This part bolts a skateboard's steering axle to the deck. Datum: the deck face, at the middle of the longer bolt pattern; y runs along the board, z away from the deck.

- **Deck:** four No. 10 bolts, on 41.3 × 63.5 mm (centred on the datum) or 41.3 × 54.0 mm. Nothing may pass z = 0.
- **Kingpin:** 9.525 mm shank, with a head 13.5 mm across and 4 mm high. Splines start at the head and run 14 mm, 10.05 mm over the crests. The axis passes y = −20.5, z = 26 and leans 15° toward +y. A washer rests there, square to the axis; the head seats 15 mm below.
- **Pivot cup:** 17.6 mm across, ribs to 18.0 mm, with a 118° conical end. Its centre is at y = 23.1, z = 11.9 and its axis leans 20° toward −y. The rim is 6 mm above the centre, the tip 9.5 mm below.
- **Landing:** 670 N on the washer, 1,360 N in the cup.
- Wet, grit, knocks; low mass matters.
- 100,000 a year.

Two slanted seats have to stand on a thin plate, in quantity and at low mass. That suits a gravity die casting in A356, treated to T6, with only the holes and seats machined.

The flange is 5 mm thick. The two bolt patterns share one pair of holes, so six 5.1 mm holes serve both. The kingpin's tower is 25 mm wide at its root and about 21 mm at the top, from 5° of draft. A rib, 8.3 mm wide at its foot, ties it to the boss round the cup.

The kingpin bore is 9.55 mm: the shank passes and the spline crests bite 0.25 mm a side. A pocket from the deck side lets the head seat square, 6.0 mm inside the deck face.

The cup's bore is 17.5 mm, which squeezes its ribs, and leaves 2.9 mm of metal under the drill point. Between tower and boss, a hollow 5.5 mm deep in the deck face leaves a 3.5 mm wall on both sides of the rib.

The part in CadQuery (millimetres):

```python
"""Baseplate."""

from math import cos, radians, tan
import cadquery as cq

PLATE_W, PLATE_L, FLANGE_T = 54.5, 76, 5
PLATE_DRAFT, PLATE_CORNER, PLATE_EDGE, DECK_EDGE = 5, 3.5, 1.2, 0.6
BOLT_D, BOLT_SPAN, BOLT_LONG, BOLT_SHORT = 5.1, 41.3, 63.5, 54  # both standard skateboard deck patterns, No. 10 bolts
BOLT_ROWS = (-BOLT_LONG / 2, BOLT_SHORT - BOLT_LONG / 2, BOLT_LONG / 2)
TOWER_W, TOWER_ROOT = 25, 2.5
PANEL_W, PANEL_DEPTH, PANEL_DRAFT = 8.5, 0.8, 20
PANELS = ((-BOLT_SPAN / 2, -26.5, 17.5), (BOLT_SPAN / 2, -21.5, 16.5))  # x, near end, far end
TOWER_BACK, SADDLE_Z, BOSS_FRONT, BOSS_TOE = 9.5, 9, 11, 4
RIB_W, RIB_ROUND, RIB_FROM, RIB_TO = 9, 2, (-16, 23), (13.5, 10)
POCKET_D, POCKET_MOUTH, POCKET_WALL, POCKET_ROUND = 15, 18.8, 2.8, 1.5
KINGPIN_BORE, BORE_LEAD, SPOTFACE_D, SEAT_STOCK = 9.55, 0.5, 14.287, 1.2
HOLLOW_W, HOLLOW_L, HOLLOW_DEPTH, HOLLOW_CORNER, HOLLOW_ROUND = 19, 26, 5.5, 5, 2
LEAN, TOWER_Y, TOWER_Z = 15, -20.5, 26
HEAD_H = 4
HEAD_SEAT = -15
AXLE_BACK, AXLE_UP = 20, 34.5  # from the kingpin, and along it
LEG_LEAN = 20
LEG_L = 45
SOCKET_D, SOCKET_RIM, SOCKET_TIP, DRILL_POINT = 17.5, 6, 9.5, 118  # rim and tip from the centre of the ball
FLIP = cq.Location((0, 0, 0), (1, 0, 0), 180)
LEG = cq.Location((0, 0, 0), (1, 0, 0), LEAN + LEG_LEAN)
STACK = cq.Location((0, TOWER_Y, TOWER_Z), (1, 0, 0), -LEAN)
HANGER = STACK * cq.Location((0, AXLE_BACK, AXLE_UP))
PIVOT = HANGER * LEG * cq.Location((0, 0, -LEG_L))


def side_point(place, y, z=0):
    """The product's (y, z) of a point that is given in a slanted place."""
    return (place * cq.Location((0, y, z))).toTuple()[0][1:]


def stack_plane(z, turn=cq.Location()):
    """A workplane across the kingpin, at a height along it."""
    return cq.Workplane(cq.Plane(STACK * cq.Location((0, 0, z)) * turn))


def creases(part):
    """The edges at which two faces meet at an angle."""
    def angle(edge):
        one, other = (
            face.normalAt(edge.positionAt(0.5))
            for face in part.Faces()
            if any(edge.isSame(e) for e in face.Edges())
        )
        return one.getAngle(other)
    return [edge for edge in part.Edges() if angle(edge) > radians(5)]


def baseplate_casting():
    """Flange, kingpin tower, rib and pivot boss before drilling; both ends lean inward by the kingpin's angle."""
    lean, draft, rise = (tan(radians(angle)) for angle in (LEAN, PLATE_DRAFT, LEG_LEAN))
    tower_front = (PLATE_L / 2 + TOWER_Y - TOWER_Z * lean) * cos(radians(LEAN))
    back_y, back_z = side_point(STACK, TOWER_BACK)
    rim_y, rim_z = side_point(PIVOT, 0, SOCKET_RIM)
    boss_z = (rim_z + (PLATE_L / 2 - rim_y) * rise) / (1 + rise * lean)

    rib_side = (
        cq.Workplane("YZ", origin=(-RIB_W, 0, 0))
        .polyline([(RIB_FROM[0], FLANGE_T), (RIB_TO[0], FLANGE_T), RIB_TO, RIB_FROM])
        .close()
        .extrude(2 * RIB_W)
    )
    rib = (
        cq.Workplane("XY", origin=(0, 0, FLANGE_T))
        .rect(RIB_W, PLATE_L)
        .extrude(TOWER_Z, taper=PLATE_DRAFT)
        .intersect(rib_side)
        .edges(cq.selectors.LengthNthSelector(-1))
        .fillet(RIB_ROUND)
    )

    half_front = [
        (PLATE_W / 2, 0),
        (PLATE_W / 2 - FLANGE_T * draft, FLANGE_T),
        (TOWER_W / 2, FLANGE_T),
        (TOWER_W / 2 - (2 * TOWER_Z - FLANGE_T) * draft, 2 * TOWER_Z),
    ]
    front = (
        cq.Workplane("XZ", origin=(0, PLATE_L, 0))
        .polyline(half_front + [(-x, z) for x, z in reversed(half_front)])
        .close()
        .extrude(2 * PLATE_L)
        .edges("|Y")
        .filter(lambda e: abs(abs(e.Center().x) - TOWER_W / 2) < 0.01)
        .fillet(TOWER_ROOT)
    )
    side = (
        cq.Workplane("YZ", origin=(-PLATE_W, 0, 0))
        .polyline([
            (-PLATE_L / 2, 0),
            (PLATE_L / 2, 0),
            (PLATE_L / 2 - boss_z * lean, boss_z),
            side_point(PIVOT, -BOSS_FRONT, SOCKET_RIM),
            (BOSS_TOE, SADDLE_Z),
            (back_y + (back_z - SADDLE_Z) * draft, SADDLE_Z),
            (back_y, back_z),
            side_point(STACK, -tower_front),
        ])
        .close()
        .extrude(2 * PLATE_W)
        .edges("|X")
        .filter(lambda e: abs(e.Center().z - SADDLE_Z) < 0.01)
        .fillet(TOWER_ROOT)
    )
    plate = (
        front.intersect(side)
        .edges()
        .filter(lambda e: DECK_EDGE < e.Center().z < FLANGE_T - DECK_EDGE)
        .fillet(PLATE_CORNER)
    )
    upper = [edge for edge in creases(plate.val()) if edge.Center().z > DECK_EDGE]
    plate = plate.newObject(upper).fillet(PLATE_EDGE)
    plate = plate.faces("<Z").edges().chamfer(DECK_EDGE)

    # the seam around the rib; the rib's own long edges stay as they are
    plate = (
        plate.union(rib)
        .edges(cq.selectors.BoxSelector(
            (-RIB_W / 2, RIB_FROM[0], FLANGE_T), (RIB_W / 2, RIB_TO[0], RIB_FROM[1]), boundingbox=True
        ))
        .filter(lambda e: e.Length() < 15)
        .fillet(PLATE_EDGE)
    )

    inset = 2 * PANEL_DEPTH * tan(radians(PANEL_DRAFT))
    for x, near, far in PANELS:
        panel = (
            cq.Workplane("XY", origin=(x, (near + far) / 2, FLANGE_T))
            .slot2D(far - near, PANEL_W, 90)
            .workplane(offset=-PANEL_DEPTH)
            .slot2D(far - near - inset, PANEL_W - inset, 90)
            .loft(ruled=True)
        )
        plate = plate.cut(panel)

    # pocket for the kingpin's head
    pocket = (
        cq.Workplane("XY", origin=(0, POCKET_WALL + (POCKET_MOUTH - PLATE_L) / 2, 0))
        .circle(POCKET_MOUTH / 2)
        .copyWorkplane(stack_plane(HEAD_SEAT - SEAT_STOCK))
        .circle(POCKET_D / 2)
        .loft()
        .edges(">Z")
        .fillet(POCKET_ROUND)
    )
    # hollow that evens the wall under the saddle
    hollow = (
        cq.Workplane("XY")
        .placeSketch(cq.Sketch().rect(HOLLOW_W, HOLLOW_L).vertices().fillet(HOLLOW_CORNER))
        .extrude(HOLLOW_DEPTH, taper=2 * PLATE_DRAFT)
        .faces(">Z")
        .edges()
        .fillet(HOLLOW_ROUND)
    )
    return plate.cut(pocket).cut(hollow)


def socket(d, height):
    """The shape of the drilled seat of the pivot cup, about the centre of the pivot's ball."""
    return (
        cq.Workplane("XZ")
        .polyline([
            (0, -SOCKET_TIP),
            (d / 2, d / 2 / tan(radians(DRILL_POINT / 2)) - SOCKET_TIP),
            (d / 2, height),
            (0, height),
        ])
        .close()
        .revolve(360, (0, 0), (0, 1))
    )


plate = (
    baseplate_casting()
    .copyWorkplane(cq.Workplane("XY", origin=(0, 0, FLANGE_T)))
    .pushPoints([(side * BOLT_SPAN / 2, y) for side in (-1, 1) for y in BOLT_ROWS])
    .hole(BOLT_D, FLANGE_T)
    .copyWorkplane(stack_plane(HEAD_SEAT - HEAD_H, FLIP))
    .hole(SPOTFACE_D, HEAD_H)
    .copyWorkplane(stack_plane(HEAD_SEAT, FLIP))
    .cskHole(KINGPIN_BORE, KINGPIN_BORE + 2 * BORE_LEAD, 90, TOWER_Z)
)
socket_lead = cq.Solid.makeCone(
    SOCKET_D / 2, SOCKET_D / 2 + BORE_LEAD, BORE_LEAD, cq.Vector(0, 0, SOCKET_RIM - BORE_LEAD)
)
plate = (
    plate.cut(cq.Workplane(obj=socket(SOCKET_D, 2 * SOCKET_RIM).val().moved(PIVOT)))
    .cut(cq.Workplane(obj=socket_lead.moved(PIVOT)))
)

result = plate
```
